One side bar of a jointed horse's bit, linking a bronze centre link to a rein ring. 10,000 a year.

Datum: the centre of the link's hole; x runs outward, and the hole runs along y.
- The link is a closed piece. Its hole is 7.5 mm, and its end reaches x = 8 mm and is about 7 mm wide along y. The bar must fold about y, 45° or more each way.
- The ring is 7 mm wire, 65 mm inside. Under pull it crosses the bar along y at x = 57 mm. It must run right round and swing 90° each way.
- The bar is 18 mm thick at the ring.
- A brass cap, 18 mm across, seats at x = 61.5 mm. Its socket is 14 mm across and 2.1 mm deep. Both mouths of the ring's bore run past the seat and notch the cap's rim; they are cut through cap and bar together, after brazing. It may carry no rein load.
- Pull: 400 N without set, 1.5 kN without parting.
- Saliva, daily rinsing; no sharp edges.

The link is closed, so the bar has to open. I cast it in low-carbon 316 stainless with its eye as a hook, which is pressed shut through the link and TIG welded beside the neck, off the rubbing face. Investment casting suits the shape, which flows from a flat eye into a round bar.

The eye's 9.5 mm hole takes the link's 7 mm end, and its 5.25 mm front turns freely in the 7.5 mm hole. A 10 mm neck carries 400 / 78.5 = 5 MPa, so the bar can taper down from 18 mm to flow into the eye.

The ring's bore is 8.5 mm, flared on R8 at both mouths. The curved wire then bears 5.3 mm from the middle, not on the lips. Only 0.25 mm of steel would be left between bore and cap seat, so a spigot, 13.9 mm across and 2 mm long, backs it up to 2.25 mm. It also centres the cap, with 0.05 mm a side for braze.

CAD program (FreeCAD, mm):

```python
"""Cannon. A solid side bar; its eye is closed through the centre link and TIG welded beside the neck.

Here x = 0 is the centre of the bar's eye. Under pull it lies 8 mm outward of the centre of the link's hole,
the brief's datum, so add 8 mm to each x below to get the brief's.
"""

import FreeCAD as App
import Part
from FreeCAD import Vector
from math import asin, atan2, cos, radians, sin, tan

MOUTH_WIDTH = 127
WIRE_D = 7
EYE_PITCH, EYE_PLAY = 35, 1  # a pull draws the eyes apart by their play
EYE_D, EYE_H, EYE_HOLE_D, EYE_ROUND = 20, 8.5, 9.5, 2
TIP_D = 0.002  # the eye's nose ends in a tiny flat, not in a true point
NECK_X, NECK_D = 15, 10
TAPER_FROM, TAPER_TO, TAPER_BLEND = 18.5, 48, 45
BUTT_X, BUTT_D = 53.5, 18  # the standard 18 mm thickness at the ring
BORE_D, THROAT_L = 8.5, 8
FLARE_R, LIP_ROUND = 8, 0.5  # the mouths curve away faster than the ring, so that it clears their lips; alike all round
BORE_X = (MOUTH_WIDTH + WIRE_D - EYE_PITCH - EYE_PLAY) / 2
SOCKET_D, SPIGOT_L, BRAZE_PLAY, SEAT_CHAMFER = 14, 2, 0.1, 0.3
SPIGOT_D = SOCKET_D - BRAZE_PLAY
EYE_FRONT = [(-EYE_D / 2 * cos(a), EYE_D * sin(a), EYE_H * sin(a)) for a in map(radians, (0, 30, 60, 90))]
EYE_ROWS = [*EYE_FRONT, (4, 18, 9), (9, 12.5, 9.5), (12, 10.5, 9.9), (NECK_X, NECK_D, NECK_D)]


def smooth_curve(points, start, end):
    """A cubic spline through the points, with the given derivatives at its ends and chord lengths as parameters."""
    chords = [q - p for p, q in zip(points, points[1:])]
    spans = [chord.Length for chord in chords]
    slopes = [start, *chords[1:], end]
    # Settle the inner slopes until the curvature runs on through every point
    for _ in range(60):
        for i in range(1, len(points) - 1):
            before, after = spans[i - 1], spans[i]
            pull = chords[i - 1] * (3 * after / before) + chords[i] * (3 * before / after)
            slopes[i] = (pull - slopes[i - 1] * after - slopes[i + 1] * before) * (0.5 / (before + after))
    poles = [points[0]]
    for i, span in enumerate(spans):
        poles += [points[i] + slopes[i] * (span / 3), points[i + 1] - slopes[i + 1] * (span / 3)]
    poles.append(points[-1])
    knots = [sum(spans[:i]) for i in range(len(points))]
    mults = [4] + [2] * (len(points) - 2) + [4]
    curve = Part.BSplineCurve()
    curve.buildFromPolesMultsKnots(poles, mults, knots, False, 3)
    return curve


def oval_loft(rows, tangents, steps=28):
    """A smooth body along x, lofted through ovals that follow the rows."""
    guide = smooth_curve([Vector(*row) for row in rows], *[way.normalize() for way in tangents])
    sections = []
    for point in guide.discretize(Number=steps + 1):
        x, width, height = (round(size, 4) for size in (point.x, point.y, point.z))
        oval = Part.Ellipse(
            Vector(x, max(width, TIP_D) / 2, 0),
            Vector(x, 0, max(height, TIP_D) / 2),
            Vector(x, 0, 0),
        )
        sections.append(Part.Wire([oval.toShape()]))
    return Part.makeLoft(sections, True, False, False, 8)


def ring_bore():
    """The ring's passage along y: a drilled throat that opens on a radius into each mouth."""
    reach = BORE_D / 2 + FLARE_R
    end_y = BUTT_D / 2 + LIP_ROUND
    sweep = asin((end_y - THROAT_L / 2) / FLARE_R)

    def flare(angle, side):
        return Vector(reach - FLARE_R * cos(angle), side * (THROAT_L / 2 + FLARE_R * sin(angle)), 0)

    upper = Part.Arc(flare(0, 1), flare(sweep / 2, 1), flare(sweep, 1))
    lower = Part.Arc(flare(sweep, -1), flare(sweep / 2, -1), flare(0, -1))
    ends = Part.makePolygon([flare(sweep, 1), Vector(0, end_y, 0), Vector(0, -end_y, 0), flare(sweep, -1)])
    throat = Part.makeLine(flare(0, -1), flare(0, 1))
    section = Part.Face(Part.Wire([*ends.Edges, lower.toShape(), throat, upper.toShape()]))
    return section.revolve(Vector(0, 0, 0), Vector(0, 1, 0), 360)


def eye():
    """The cannon's closed eye, flowing into its neck."""
    hole = Part.makeCylinder(EYE_HOLE_D / 2, 2 * EYE_D, Vector(0, 0, -EYE_D))
    body = oval_loft(EYE_ROWS, [Vector(0, EYE_D, EYE_H), Vector(1, 0, 0)]).cut(hole)
    rims = [
        edge
        for face in body.Faces
        if isinstance(face.Surface, Part.Cylinder)
        for edge in face.Edges
        if isinstance(edge.Curve, Part.BSplineCurve)
    ]
    return body.makeFillet(EYE_ROUND, rims)


def taper():
    """The cannon from its neck to its butt."""
    slope = atan2((BUTT_D - NECK_D) / 2, TAPER_TO - TAPER_FROM)
    reach = TAPER_BLEND * tan(slope / 2)

    def neck_blend(angle):
        return Vector(
            TAPER_FROM - reach + TAPER_BLEND * sin(angle), 0, NECK_D / 2 + TAPER_BLEND * (1 - cos(angle))
        )

    def butt_blend(angle):
        return Vector(
            TAPER_TO + reach - TAPER_BLEND * sin(angle), 0, BUTT_D / 2 - TAPER_BLEND * (1 - cos(angle))
        )

    outline = Part.makePolygon([
        neck_blend(0),
        Vector(NECK_X, 0, NECK_D / 2),
        Vector(NECK_X, 0, 0),
        Vector(BUTT_X, 0, 0),
        Vector(BUTT_X, 0, BUTT_D / 2),
        butt_blend(0),
    ])
    section = Part.Face(Part.Wire([
        *outline.Edges,
        Part.Arc(butt_blend(0), butt_blend(slope / 2), butt_blend(slope)).toShape(),
        Part.makeLine(butt_blend(slope), neck_blend(slope)),
        Part.Arc(neck_blend(slope), neck_blend(slope / 2), neck_blend(0)).toShape(),
    ]))
    return section.revolve(Vector(0, 0, 0), Vector(1, 0, 0), 360)


cannon = eye().fuse(taper())

# Spigot: it centres the cap and bridges the bore, so that steel carries the rein
spigot = Part.makeCylinder(SPIGOT_D / 2, SPIGOT_L, Vector(BUTT_X, 0, 0), Vector(1, 0, 0))
cannon = cannon.fuse(spigot)
spigot_end = max(cannon.Faces, key=lambda face: face.CenterOfMass.x)
cannon = cannon.makeChamfer(SEAT_CHAMFER, spigot_end.Edges)

# Ring bore with rounded lips
cannon = cannon.cut(ring_bore().translated(Vector(BORE_X, 0, 0)))
lips = [
    edge
    for edge in cannon.Edges
    if isinstance(edge.Curve, Part.BSplineCurve) and TAPER_FROM <= edge.CenterOfMass.x <= BUTT_X - LIP_ROUND
]
cannon = cannon.makeFillet(LIP_ROUND, lips)

result = cannon
Part.show(result)
```
